This piece joins a propeller to its motor on the two drone rotors that turn anticlockwise, seen from above. Heights count from the motor's top face.

The motor offers a central boss 11 mm across and 0.9 high, and four M2.5 threads, 2.6 mm deep, on a 15 mm circle. The screws are 5 mm long under button heads 4.7 mm across and 1.4 high.

The propeller's hub is 12 mm across and 6 high with a 5.1 mm bore. Its underside has a recess 4.3 mm deep: 7.2 mm round with two flats 5.7 mm apart. Above it come a 1 mm washer, a spring 0.55 mm high when fitted, and an M5 nut with 7.3 mm of thread.

Torque is 0.15 N m, with peaks of 0.3, and the spring's force is 330 N. Starting jerks must not loosen the nut. We make 10,000 a year.

The propeller must run true, so everything is turned about one axis in aluminium 6061-T6, and only the flats and screw holes are cut afterwards. A recess 11.05 mm across and 1 mm deep centres the piece on the motor's boss.

The flange is 20 mm across and 2.5 thick, which leaves the 5 mm screws 2.5 mm of thread in the motor. Their heads end at 3.9 mm height, so I raise the 10 mm propeller seat to 4 mm and the hub passes over them.

A 7 mm boss with flats 5.5 mm apart, 4 mm high, drives the hub, so the nut has only to clamp. The M5 stud is 9.5 mm long; hub, washer and spring use 3.55 mm of it, and about 6 mm enters the nut. Its thread is right-hand: when the rotor jerks anticlockwise, the nut lags and tightens.

The part in build123d (millimetres):

```python
"""Propeller adapter."""

import math
from build123d import *

M25_CLEAR = 2.7
BELL_BOSS_D = 11
BELL_BOSS_H = 1
BELL_CIRCLE = 15
FLANGE_D, FLANGE_T, SEAT_D, SEAT_H = 20, 2.5, 10, 4
DRIVE_D, DRIVE_FLATS, DRIVE_H, STUD_D, STUD_L = 7, 5.5, 4, 5, 9.5


def polar(r, angle):
    return r * math.cos(math.radians(angle)), r * math.sin(math.radians(angle))


BELL_SCREWS = [polar(BELL_CIRCLE / 2, a) for a in (45, 135, 225, 315)]
UP = (Align.CENTER, Align.CENTER, Align.MIN)
ADAPTER_H = SEAT_H + DRIVE_H + STUD_L

with BuildPart() as adapter:
    with BuildSketch(Plane.XZ):
        Polygon((0, 0), (FLANGE_D / 2, 0), (FLANGE_D / 2, FLANGE_T), (SEAT_D / 2, FLANGE_T), (SEAT_D / 2, SEAT_H), (DRIVE_D / 2, SEAT_H), (DRIVE_D / 2, SEAT_H + DRIVE_H - 0.4),
                (DRIVE_D / 2 - 0.4, SEAT_H + DRIVE_H), (STUD_D / 2, SEAT_H + DRIVE_H), (STUD_D / 2, ADAPTER_H - 0.6), (STUD_D / 2 - 0.6, ADAPTER_H), (0, ADAPTER_H), align=None)
    revolve(axis=Axis.Z)
    Cylinder(BELL_BOSS_D / 2 + 0.025, BELL_BOSS_H, align=UP, mode=Mode.SUBTRACT)  # pilot on the bell's boss
    with Locations(*[(s * (DRIVE_FLATS + DRIVE_D) / 2, 0, SEAT_H) for s in (1, -1)]):
        Box(DRIVE_D, DRIVE_D, DRIVE_H, align=UP, mode=Mode.SUBTRACT)
    with Locations(*BELL_SCREWS):
        Hole(M25_CLEAR / 2, FLANGE_T)

result = adapter.part
```
